A portable oil skimmer stands on a coolant tank. This part closes the top, back and both ends of its mains housing.

Datum: the chassis, with its pulley wall's outside at X=0, timer end at Y=0 and underside at Z=0.

- Chassis: 105 x 147 mm; pulley wall 86.6 mm high. A 47 mm pulley turns outside that wall, centred at Z=45.
- M4 threads in both chassis ends: X=8, Z=63 and X=80.5, Z=7.5.
- Timer in the end at Y=0: cut-out 68 mm square, +0.7, centred at X=60, Z=50.
- Handle on top: two M4 screws at X=30.5, Y=22.5 and 124.5. Jerk 100 N upward.
- Inside: M4 earth stud under the top (X=88.5, Y=74.5) and M4 clip stud on the back (Y=43.5, Z=44).
- The motor takes 30 W; its heat must escape, and drips stay out.
- At most 0.5 kg.
- 1,500 a year, without stamping dies.

With no stamping dies allowed, the cover is turret punched from 304 sheet and folded on a brake. About 45,800 mm² of sheet at 1.2 mm weighs 45,800 x 1.2 x 0.0079 = 434 g; 1.5 mm would exceed 0.5 kg.

The top, back and ends are one blank. An 11 mm lip laps the top of the pulley wall, so drips fall outside it, and ends 9.5 mm above the pulley's flange. The ends carry 4.5 mm holes for the four M4 screws, so the cover lifts straight off once they are out. The earth stud and the clip stud are bought M4 weld studs, put on by capacitor discharge after folding; the program leaves them out.

Two louvres, 86 mm long and 6 mm proud, sit in the back and in the end away from the timer. Their mouths face down, to pass air and shed drips. Both stay clear of the bends, which the punch's forming tool needs.

Left open, the bend relief at each of the top's corners would be a hole about 1.4 mm square, straight down into the housing. To keep drips out, all four are TIG-welded shut after folding and ground flush with the bends; the program draws them filled.

The timer's opening is 68.3 mm square, inside its tolerance. The jerk puts 50 N on each handle screw; the thin top around them is still to be tested.

CAD program (build123d, mm):

```python
"""Cover. The origin is its own outer corner: the chassis datum lies at X=1.5, Y=1.5, Z=0."""

from build123d import *

THIN = 1.2
M4_CLEAR = 4.5
BOX_W, BOX_L, BOX_H, LIP_H = 108, 150, 89, 11
SEAM = 0.2  # between the flanges at a corner of the cover
COVER_SCREWS = [(9.5, 63), (82, 7.5)]
LOUVRE_L, LOUVRE_W, LOUVRE_H = 86, 13, 6
END_LOUVRE_Z, BACK_LOUVRE_Z = 46, 66
HANDLE_SPAN = 102
HANDLE_X = 32
HANDLE_FEET = [(HANDLE_X, (BOX_L + side * HANDLE_SPAN) / 2) for side in (-1, 1)]
TIMER_X, TIMER_Z = 61.5, 50
TIMER_CUTOUT = 68.3
DOWN = (Align.CENTER, Align.CENTER, Align.MAX)


def bent(t, *corners):
    """Section of a folded sheet, from the corners of its middle line."""
    with BuildSketch() as section:
        with BuildLine():
            FilletPolyline(*corners, radius=1.5 * t)
        trace(line_width=t)
    return section.sketch


mid, bend = THIN / 2, 2 * THIN + SEAM  # bend: with its corner relief
top = BOX_H - mid
louvres = [Plane((BOX_W / 2, BOX_L, END_LOUVRE_Z), (-1, 0, 0), (0, 1, 0)), Plane((BOX_W, BOX_L / 2, BACK_LOUVRE_Z), (0, 1, 0), (1, 0, 0))]
with BuildPart() as hood:
    Wedge(LOUVRE_L, LOUVRE_H, LOUVRE_W, LOUVRE_H, LOUVRE_W, LOUVRE_L - LOUVRE_H, LOUVRE_W, rotation=(90, 0, 0), align=(Align.CENTER, Align.MIN, Align.CENTER))
with BuildPart() as weld:  # fills the relief at a corner of the top, flush with both bends
    with BuildSketch(Plane.XZ):
        add(bent(THIN, (mid, 0), (mid, bend - mid), (bend, bend - mid)))
    extrude(amount=-bend)
    with BuildSketch():  # mitred
        Polygon((0, 0), (bend, bend), (0, bend), align=None)
    extrude(amount=bend, mode=Mode.INTERSECT)
    mirror(about=Plane((0, 0, 0), (1, 1, 0), (1, -1, 0)))
with BuildPart() as cover:
    with BuildSketch(Plane.XZ.offset(-bend)):  # lip, top and back
        add(bent(THIN, (mid, BOX_H - LIP_H), (mid, top), (BOX_W - mid, top), (BOX_W - mid, 0)))
    extrude(amount=2 * bend - BOX_L)
    with BuildSketch(Plane.YZ.offset(bend)):  # both ends
        add(bent(THIN, (mid, 0), (mid, top), (BOX_L - mid, top), (BOX_L - mid, 0)))
    extrude(amount=BOX_W - 2 * bend)
    with Locations(*[(BOX_W / 2, y, BOX_H - bend) for y in (mid, BOX_L - mid)]):  # under the bends the walls widen to close the corners
        Box(BOX_W, THIN, BOX_H - bend, align=DOWN)
    for x, high in ((mid, LIP_H), (BOX_W - mid, BOX_H)):
        with Locations((x, BOX_L / 2, BOX_H - bend)):
            Box(THIN, BOX_L - 2 * (THIN + SEAM), high - bend, align=DOWN)
    for turn, corner in enumerate(((0, 0), (BOX_W, 0), (BOX_W, BOX_L), (0, BOX_L))):
        add(Pos(*corner, BOX_H - bend) * Rot(Z=90 * turn) * weld.part)
    for wall in louvres:
        add(wall * hood.part)
        add(wall.offset(-THIN) * hood.part, mode=Mode.SUBTRACT)
    with BuildSketch(Plane.XZ):
        with Locations((TIMER_X, TIMER_Z)):
            Rectangle(TIMER_CUTOUT, TIMER_CUTOUT)
    extrude(amount=-THIN, mode=Mode.SUBTRACT)
    with BuildSketch(Plane.XZ):
        with Locations(*COVER_SCREWS):
            Circle(M4_CLEAR / 2)
    extrude(amount=-BOX_L, mode=Mode.SUBTRACT)
    with Locations(*[(x, y, BOX_H) for x, y in HANDLE_FEET]):
        Hole(M4_CLEAR / 2, THIN)

result = cover.part
```
